Inside a breaker's release solenoid a plunger is pulled toward a fixed core. A thin pusher on the plunger passes through that core and out of the coil, where it works the release. We need the core.

Measured from the inner face of the steel yoke's end leg:

- The leg is 3 mm thick and has a 7 mm hole on the coil's axis.
- A brass tube, 11 mm inside, starts at that face and guides the plunger, which is 10.8 mm across.
- The plunger's face rests at 14.5 mm and must be stopped after 5.5 mm.
- The pusher is brass, 3 mm across. Its 5.5 mm head, outside the leg, must come to rest level with the leg's outer face, so that the plunger can't drop out.
- The coil gives up to 5,650 ampere-turns; the plunger arrives at about 0.4 m/s.

There are two such solenoids in a breaker, so 6,000 cores a year.

The core is both a magnetic pole and an end stop. The plunger's face starts at 14.5 mm and may move 5.5 mm, so the core's face must stand 9 mm from the yoke. Its body is 10.8 mm across, the same as the plunger, so the two faces meet fully and the body fits the 11 mm tube.

A spigot, 7.03 mm across and 3 mm long, presses into the yoke's 7 mm hole. The shoulder behind it lies flat on the leg. It takes the plunger's blow, so the press fit doesn't have to, and gives the flux a broad way into the yoke.

The spigot ends flush with the outside of the leg, and there the pusher's head comes to rest. A 3.2 mm bore lets the pusher slide with 0.2 mm of play.

Low-carbon free-cutting steel carries flux well and loses most of its magnetism when the current stops. Every surface is round about one axis, so the core is turned, drilled and parted off the bar.

The part in CadQuery (millimetres):

```python
"""Coil core."""

import cadquery as cq

PLAY = 0.2  # of the pusher in its bore, on the diameter
TIGHT = 0.03  # by which the spigot is larger than the yoke's hole, on the diameter
EDGE = 0.3  # chamfer on the ends of turned pieces
YOKE_T = 3
CORE_SPIGOT = 7
CORE_L = 9
PLUNGER_D = 10.8
PUSHER_D = 3


def make_coil_core():
    return (
        cq.Workplane("XY")
        .circle(PLUNGER_D / 2)
        .extrude(CORE_L)
        .faces("<Z")
        .workplane()
        .circle((CORE_SPIGOT + TIGHT) / 2)
        .extrude(YOKE_T)
        .faces("<Z or >Z")
        .edges()
        .chamfer(EDGE)
        .faces(">Z")
        .workplane()
        .hole(PUSHER_D + PLAY)
    )


result = make_coil_core()
```
